Turning at up to 44 rpm, this shaft joins a robot's wheel hub to its gear motor and carries the wheel's weight; six are made a year for humid greenhouses. From the inner face of the robot's wall, outward positive, it runs in two bearings of 17 mm bore at 0 to 10 and -32 to -22 mm with a loose 22 mm spacer between them, and carries a hub of 17 mm bore from 10 to 59 mm with a 5 mm keyway, retained by a washer on its outer end. The motor's 14 mm shaft ends at -58 mm and is joined by a coupling of 14 mm bore and 5 mm keyway that starts at -36.5 mm; the wheel brings 450 N at 50.5 mm, the motor 12 N m and at most 36.

Bending peaks at the outer bearing: 450 N × 45.5 mm on 17 mm diameter gives about 42 MPa. Torsion peaks in the 14 mm stub, where 36 N m makes about 77 MPa of shear beside the key seat. C45 bears both, and its key seats stand the key's pressure.

I turn the shaft on a centre, 115 mm long, mill two 5 mm key seats and blacken it. A 22 mm collar, 4 mm wide, stops the inner bearing. The bearing seat is 17.012 mm for a press fit, and the hub's length drops to 16.96 mm so the hub slides on.

The outer end stops at 58 mm, 1 mm inside the hub. An M6 screw in that end therefore draws the washer onto the hub and clamps hub, bearings and spacer against the collar. The stub ends 1 mm short of the motor's shaft.

The part in FreeCAD (millimetres):

```python
"""Wheel shaft."""

import FreeCAD as App
import Part
from FreeCAD import Vector

bearing_bore = 17
bearing_w = 10
bearing_gap = 22
collar_d = 22
collar_w = 4
shaft_end = 58
shaft_tap = 16
stub_d = 14
stub_len = 21
inner_bearing_s = -bearing_gap - bearing_w
stub_end = inner_bearing_s - collar_w - stub_len
hub_key, stub_key = (5, 25, 39.5), (5, 18, -46.5)  # DIN 6885 A: width, length, middle
slip, tight = 0.04, 0.012  # the play of a shaft that slides into its bore; the interference of bearings and keys


def spun(profile):
    """Revolves points (radius, z) about z."""
    points = [Vector(x, 0, z) for x, z in profile]
    face = Part.Face(Part.makePolygon(points + points[:1]))
    return face.revolve(Vector(0, 0, 0), Vector(0, 0, 1), 360)


def keyway(key, shaft_d):
    """The seat of a parallel key, open toward +x."""
    width, length, middle = key
    x = shaft_d / 2 - key_depth(key)
    r = (width - tight) / 2
    low, high = middle - length / 2, middle + length / 2
    a, b = Vector(x, r, low + r), Vector(x, r, high - r)
    c, d = Vector(x, -r, high - r), Vector(x, -r, low + r)
    wire = Part.Wire([
        Part.LineSegment(a, b).toShape(),
        Part.Arc(b, Vector(x, 0, high), c).toShape(),
        Part.LineSegment(c, d).toShape(),
        Part.Arc(d, Vector(x, 0, low), a).toShape(),
    ])
    return Part.Face(wire).extrude(Vector(5, 0, 0))


def key_depth(key):
    return key[0] / 2 + 0.5


def make_wheel_shaft():
    r, stub, shoulder = bearing_bore / 2, (stub_d - slip) / 2, inner_bearing_s - collar_w
    part = spun([(0, stub_end), (stub - 0.5, stub_end), (stub, stub_end + 0.5), (stub, shoulder), (collar_d / 2, shoulder), (collar_d / 2, inner_bearing_s), (r + tight / 2, inner_bearing_s), (r + tight / 2, bearing_w),
                 (r - slip / 2, bearing_w), (r - slip / 2, shaft_end - 0.8), (r - 0.8, shaft_end), (0, shaft_end)])
    part = part.cut(Part.makeCylinder(6 / 2, shaft_tap, Vector(0, 0, shaft_end - shaft_tap)))
    part = part.cut(keyway(hub_key, bearing_bore))
    part = part.cut(keyway(stub_key, stub_d))
    return part


result = make_wheel_shaft()
Part.show(result)
```
